Turning a knob on top of a robotic mower sets the cutting height. This piece joins knob and cutter: it turns in place and lifts the cutter's cup. Datum: its axis, z 0 on the drum it stands on (mm).

- Drum: top edge of radius 44 to 47. Three ribs on it, from radius 47.25 outward and up to z 3, centre the piece; the tab must pass over them. End stops at radius 47 to 57, up to z 10, let a tab 5 wide turn through 300 degrees.
- Cup: can't turn; must rise 40. Radius 40, with outside thread ribs to radius 43, 8 apart, lead 48. Its top reaches z 50.5. It hangs with 15 N.
- Lid: underside at z 55.2; above it a 35.2 bore for a rubber ring 29.5 x 3, then a 30.6 bore from z 59.8 to 62.4.
- Knob: 20.1 square socket, z 103 to 119, with one 4.2 tapping screw from above.
- Torque: up to 8 N m.
- No grease; 20,000 a year.

It slides on three neighbours without grease, so I choose acetal, moulded in one piece.

A full inside thread would need a core that unscrews. Three short teeth do the job: each spans 38 degrees and reaches in to radius 40.35, so it overlaps the cup's ribs by 2.65 mm. A window over each tooth lets the mould reach its top in a straight pull.

The steep lead could let the cutter sink: 15 N x 48 / 2π is 0.11 N m. The rubber ring lies on a step round the 30 mm neck, and about 8 N of drag there holds the setting.

The bell's roof ends at z 54, 1.2 mm under the lid. The free end play is less: the 3 mm ring on its step at z 56.2 meets the lid's ledge at z 59.8 after 0.6 mm at most. A hollow 20 mm square carries the knob. With 2.6 mm walls, 8 N m shears it by 5 MPa. At the end of the turn the tab, 5 mm wide and 6 mm high, takes 155 N and bends by about 29 MPa, under half of what acetal yields at.

The model, in CadQuery:

```python
"""Lift sleeve."""

import math
import cadquery as cq

SHUT_OFF = 4  # where the halves of a mould meet
PILOT = {2.2: 1.7, 2.9: 2.3, 3.5: 2.8, 4.2: 3.3}  # cored holes for thread-forming screws
BOSS = {2.2: 5, 2.9: 6.4, 3.5: 7.6, 4.2: 8.8}
DIAL_SEAT = 284.5
LEAD = 48
CUP_R = 40
DRUM_TOP = 165.5
SLEEVE_R = 47
SLEEVE_H = 54
TOOTH_Z = 6
NECK_D = 30
SQUARE = 20
STOP_TAB = 5
NECK_STEP = 2.2


def slope(degrees):
    return math.tan(math.radians(degrees))


def oblong(length, width, r):
    sketch = cq.Sketch().rect(length, width)
    return sketch.vertices().fillet(r).reset() if r else sketch


def tapered(length, width, r, z0, z1, draft, x=0):
    """An extrusion of the oblong from z0 to z1 that narrows by the draft on its way."""
    inset = abs(z1 - z0) * slope(draft)
    start = oblong(length, width, r)
    end = oblong(length - 2 * inset, width - 2 * inset, r - inset if r else 0)
    return (
        cq.Workplane("XY")
        .placeSketch(start.moved(cq.Location((x, 0, z0))), end.moved(cq.Location((x, 0, z1))))
        .loft(ruled=True)
    )


def peg(d, z0, z1, draft=1):
    """A round post or core pin of diameter d at z0, which narrows by the draft toward z1."""
    tip = d / 2 - abs(z1 - z0) * slope(draft)
    return (
        cq.Workplane("XZ")
        .polyline([(0, z0), (d / 2, z0), (tip, z1), (0, z1)])
        .close()
        .revolve(360, (0, 0), (0, 1))
    )


def helical(section, arc):
    """A section (r, z) swept through an arc of the height thread, centred on +x."""
    steps = math.ceil(arc / 9)
    angles = [arc * (k / steps - 0.5) for k in range(steps + 1)]
    wire = cq.Wire.makePolygon([cq.Vector(x, 0, z) for x, z in section], close=True)
    wires = [wire.moved(cq.Location((0, 0, LEAD * a / 360), (0, 0, 1), a)) for a in angles]
    return cq.Workplane(obj=cq.Solid.makeLoft(wires))


def sleeve_window():
    """The opening through which the mould reaches the top of a tooth."""
    sweep = helical([(30, 0), (75, 0), (75, 70), (30, 70)], 70).translate((0, 0, TOOTH_Z))
    return tapered(26, 33, 0, 0, SLEEVE_H + 1, -SHUT_OFF, x=50).intersect(sweep)


r, h, seat = SLEEVE_R, SLEEVE_H, DIAL_SEAT - DRUM_TOP
tooth = helical(
    [(CUP_R + 0.35, -1.2), (45.4, -1.2), (45.2, 2.9), (43.3, 2.9), (CUP_R + 0.35, 1.2)], 38
).translate((0, 0, TOOTH_Z))
window = sleeve_window()

# half section (r, z) to revolve about z, with the radius of each rounded corner
corners = [
    (44, 0, 0),
    (r - 0.05, 0, 0),
    (r, 4, 0),
    (r - 0.5, h, 2),
    (NECK_D / 2 + 2.1, h, 1),
    (NECK_D / 2 + 2, h + NECK_STEP, 0),
    (NECK_D / 2, h + NECK_STEP, 0),
    (NECK_D / 2 - 0.3, h + 29, 0),
    (NECK_D / 2 - 1, h + 30, 0),
    (0, h + 30, 0),
    (0, h + 27, 0),
    (NECK_D / 2 - 3.2, h + 27, 1.2),
    (NECK_D / 2 - 2.8, h - 3, 0),
    (43.5, h - 3, 1.2),
]
profile = cq.Sketch().polygon([(x, z) for x, z, _ in corners + corners[:1]])
for x, z, radius in corners:
    if radius:
        profile = profile.vertices(cq.selectors.NearestToPointSelector((x, z, 0))).fillet(radius).reset()

sleeve = cq.Workplane("XZ").placeSketch(profile).revolve(360, (0, 0), (0, 1))
for a in (60, 180, 300):
    sleeve = sleeve.cut(window.rotate((0, 0, 0), (0, 0, 1), a))
for a in (60, 180, 300):
    sleeve = sleeve.union(tooth.rotate((0, 0, 0), (0, 0, 1), a))

result = (
    sleeve.union(tapered(SQUARE, SQUARE, 2.2, seat, h + 30, -0.55))
    .faces(">Z")
    .edges()
    .chamfer(0.8)
    .cut(tapered(SQUARE - 5.2, SQUARE - 5.2, 1, seat - 3, h + 27, -0.55))
    .union(peg(BOSS[4.2], seat - 3, seat - 17, 0.75))
    .cut(peg(PILOT[4.2], seat, seat - 15, 0.5))
    .union(tapered(11, STOP_TAB, 0, 4, 10, 0.6, x=r + 3.5))
)
```
